- Job: floor of a fan chamber with cabinet air. Below it lies a compressor bay with outdoor air, -30 to 55 °C, dusty and damp; IP55 between them.
- Datum: x from the cabinet's centre plane, y outdoors from its indoor face, z from its underside; mm. Floor surface: z 589.
- Side walls: inner faces at x ±396.5. Their front lips begin at x ±373 and fill y 3.5 to 5.
- Partition behind: face at y 285.
- Two front panels seal on the plane y 3.5, with foam 14 wide at z 543 and 570. Standoffs 7.1 across: z 543, x 0 and ±302.
- The fan module is drawn out forward, its soles at z 601 and its plate's lower edge at z 593. A foam seal under that edge bears on the floor.
- Grommets, as x / y / hole: 335/130/28, 340/205/25, 334/255/14.
- Cable glands: -317/138/20.3, -280/138/16.3, -227/118/16.3, 360/92/40.3.
- Yearly need: 2,000.

Two airs must stay apart here, while three lines and four cable ways pass through. I make the deck as a shallow tray turned upside down, from 1.5 mm galvanised steel, laser cut and folded. It is powder coated with the shell, after welding, as powder would insulate the spot welds.

All four edges fold down. An upturned front edge would block the fan module, whose soles pass only 12 above the floor, and its plate only 4.

The side and rear flanges are 22 high, for spot welds to walls and partition. The front one is 59 high, because it carries the seals of two panels: the foam lies between z 536 and 577, and the lip is flat from 530 to 586. It is 745 wide and so ends 0.5 short of each wall's lip, in the same plane, and the foam can run on across the joint.

Where folds cross, the side and rear flanges end 3.5 short of the corner so that the sheet can be bent. These small openings, the welded laps and the 0.5 slits beside the front flange are filled with sealant after coating: spot welds alone aren't tight, and the foam crosses the slits only at its two levels.

The model, in OpenSCAD:

```openscad
// Deck. Floor of the indoor air chamber.

$fn = 96;

T = 1.5;
T_HEAVY = 2;
RELIEF = 2 * T + 0.5;  // a flange ends this far short of a crossing fold
TAB = 22;  // spot-weld flange
WIDTH = 800;
SEAL_GAP = 2;
SEAL_STOP = 7.1;
X_SHELL = WIDTH / 2 - T_HEAVY;
X_IN = X_SHELL - T;
Y_FRONT = T + SEAL_GAP;
X_OPEN = X_SHELL - 25;  // edge of the sides' lips
X_CROSS = X_OPEN - 0.5;
CROSS_SCREWS = [-302, 0, 302];
Z_DECK_ROW = 543;
Z_DECK = 589;
Z_DECK_LIP = 530;
Y_PARTITION = 285;
HOSE_HOLE = 28;
WAY_HOLE = 25;
SMALL_HOLE = 14;
X_HEADER = 340;
Y_SUCTION = 205;
X_LIQUID = 334;
Y_LIQUID = 255;
X_DRAIN = 335;
Y_DRAIN = 130;
BOX_AT = [-185, 165];
// threads
CABLE_GLAND = 16;
FEEDER_GLAND = 20;
LOOM_GLAND = 40;
GLAND_PLAY = 0.3;
// thread and centre
DECK_GLANDS = [
    [FEEDER_GLAND, BOX_AT + [-132, -27]],  // feeder
    [CABLE_GLAND, BOX_AT + [-95, -27]],    // indoor fan
    [CABLE_GLAND, BOX_AT + [-42, -47]],    // heaters
    [LOOM_GLAND, [360, 92]],               // indoor signals
];

middle = (Y_FRONT + Y_PARTITION) / 2;
eps = 0.1;

function arc(centre, r, from, to, steps = 24) =
    [for (i = [0:steps]) let (a = from + (to - from) * i / steps) centre + r * [cos(a), sin(a)]];

// Section of a folded sheet: its outer corner is at the origin, the sheet runs along +x and the flange hangs down.
module fold(length, drop) {
    bend = [2 * T, -2 * T];
    polygon(concat(
        [[length, 0], [length, -T]],
        arc(bend, T, 90, 180),
        [[T, -drop], [0, -drop]],
        arc(bend, 2 * T, 180, 90)
    ));
}

module front() {
    rotate([90, 0, 90])
        linear_extrude(2 * X_CROSS, center = true)
            translate([Y_FRONT, Z_DECK])
                fold(middle - Y_FRONT, Z_DECK - Z_DECK_LIP);
}

module back() {
    rotate([90, 0, 90])
        linear_extrude(2 * (X_IN - RELIEF), center = true)
            translate([Y_PARTITION, Z_DECK])
                mirror([1, 0])
                    fold(Y_PARTITION - middle, TAB);
}

module sides() {
    translate([0, middle, 0])
        rotate([90, 0, 0])
            linear_extrude(2 * (middle - Y_FRONT - RELIEF), center = true)
                for (side = [0, 1])
                    mirror([side, 0])
                        translate([-X_IN, Z_DECK])
                            fold(WIDTH / 2, TAB);
}

module deck_hole(d, centre) {
    translate([centre.x, centre.y, Z_DECK - T - eps])
        cylinder(d = d, h = T + 2 * eps);
}

difference() {
    union() {
        front();
        back();
        sides();
    }

    for (x = CROSS_SCREWS)
        translate([x, Y_FRONT - eps, Z_DECK_ROW])
            rotate([-90, 0, 0])
                cylinder(d = SEAL_STOP, h = T + 2 * eps);

    deck_hole(HOSE_HOLE, [X_DRAIN, Y_DRAIN]);
    deck_hole(WAY_HOLE, [X_HEADER, Y_SUCTION]);
    for (gland = DECK_GLANDS)
        deck_hole(gland[0] + GLAND_PLAY, gland[1]);
    deck_hole(SMALL_HOLE, [X_LIQUID, Y_LIQUID]);
}
```
